In our clean-room wafer inspection station, three spindles each have this housing for bearings, seal and motor; we need 120 a year. Depths are from its top face, on the axis.
- 608 bearings (22 x 7) at 0 to 7 and 27 to 34. A wave spring, 1.6 high, presses the lower one down on the shaft's circlip with 60 N.
- Seal sleeve, 14 across, at 9 to 25.4, with a 16 mm head up to 7.5. An M5 fitting feeds it vacuum at 17.
- NEMA 17 motor, face at 62: 42 square, pilot 22, M3 threads 31 apart.
- Clamp coupling, 16 across, tightened from the side at 45.5.
- Bracket opposite the fitting: two M4 screws 14 apart, at 17. One spindle tilts, with up to 2.5 N m about the bracket's normal.
- On one spindle, a seal collar on top: two M3 screws, 18 each side of the axis.

Bearings, seal and motor must share one axis, so one block holds them all: 6061 aluminium, 42 mm square like the motor and 62 long. It is milled from square bar and bored from both ends, the second set-up clocked on the first bore, then anodised black.

The upper bearing stands on a shoulder in a 21.99 mm seat. An 18 mm relief below it clears the sleeve's head. The lower bore is 22.01, because that bearing must slide for the spring to load it. The same bore centres the motor's pilot.

The 16.4 mm web between them holds the sleeve. It also gives depth for the vacuum port and, opposite, for the bracket's M4 threads, which take 2.5 N m / 14 mm = 179 N each.

The motor's screws go in from the top. With counterbores 31 deep they are M3 x 35; without, they would have to be 66 long. A 15 mm side window reaches the coupling's clamp.

The part in CadQuery (millimetres):

```python
"""Spindle housing."""

import cadquery as cq

PITCH = {3: 0.5, 4: 0.7}
CLEARANCE = {3: 3.4}
CAP_HEAD = {3: 5.5}

MOTOR = 42
MOTOR_HOLES = 31  # square spacing of the M3 holes
SPINDLE_L = 62
SPINDLE_BEARINGS_Z = (-7, -34)
SPINDLE_PORT_Z = -17
SEAT_608_D = 21.99
SLIP_608_D = 22.01
BEARING_RELIEF_D = 18
PRELOAD_H = 1.6
SPINDLE_WEB_Z = (SPINDLE_BEARINGS_Z[1] + 7 + PRELOAD_H, SPINDLE_BEARINGS_Z[0] - 2)
SLEEVE_D = 14
COUPLING_Z = -55.5

top = cq.Workplane("XY")
web = cq.Workplane("XY", origin=(0, 0, SPINDLE_WEB_Z[0]))
port = cq.Workplane("YZ", origin=(-MOTOR / 2, 0, SPINDLE_PORT_Z))
window = cq.Workplane("YZ", origin=(-MOTOR / 2, 0, COUPLING_Z + 10))
side = cq.Workplane("YZ", origin=(MOTOR / 2, 0, SPINDLE_PORT_Z))

# A web between the two bearing bores holds the seal sleeve; the lower bore also takes the motor's pilot.
case = (
    cq.Workplane("XY", origin=(0, 0, -SPINDLE_L))
    .box(MOTOR, MOTOR, SPINDLE_L, centered=(True, True, False))
    .edges("|Z")
    .fillet(3)
)
for d, floor in (
    (SEAT_608_D, SPINDLE_BEARINGS_Z[0]),
    (BEARING_RELIEF_D, SPINDLE_WEB_Z[1]),
    (SLEEVE_D, SPINDLE_WEB_Z[0]),
):
    case = case.copyWorkplane(top).circle(d / 2).cutBlind(floor)
case = case.copyWorkplane(web).circle(SLIP_608_D / 2).cutBlind(-SPINDLE_L)

case = case.copyWorkplane(port).circle(5 / 2).cutBlind(6)  # M5 vacuum port
case = case.copyWorkplane(port).circle(2.8 / 2).cutBlind(MOTOR / 2)
case = case.copyWorkplane(window).circle(15 / 2).cutBlind(MOTOR / 2)  # for the coupling's key

# Clearance holes and counterbores for the motor screws
case = (
    case.copyWorkplane(top)
    .rarray(MOTOR_HOLES, MOTOR_HOLES, 2, 2)
    .cboreHole(CLEARANCE[3], CAP_HEAD[3] + 0.5, 31)
)

# Tapped holes, to four pitches past the tip
case = (
    case.copyWorkplane(side)
    .pushPoints([(-7, 0), (7, 0)])
    .circle(4 / 2)
    .cutBlind(-(6 + 4 * PITCH[4]))
)
case = (
    case.copyWorkplane(top)
    .pushPoints([(0, -18), (0, 18)])
    .circle(3 / 2)
    .cutBlind(-(6 + 4 * PITCH[3]))
)

result = case
```
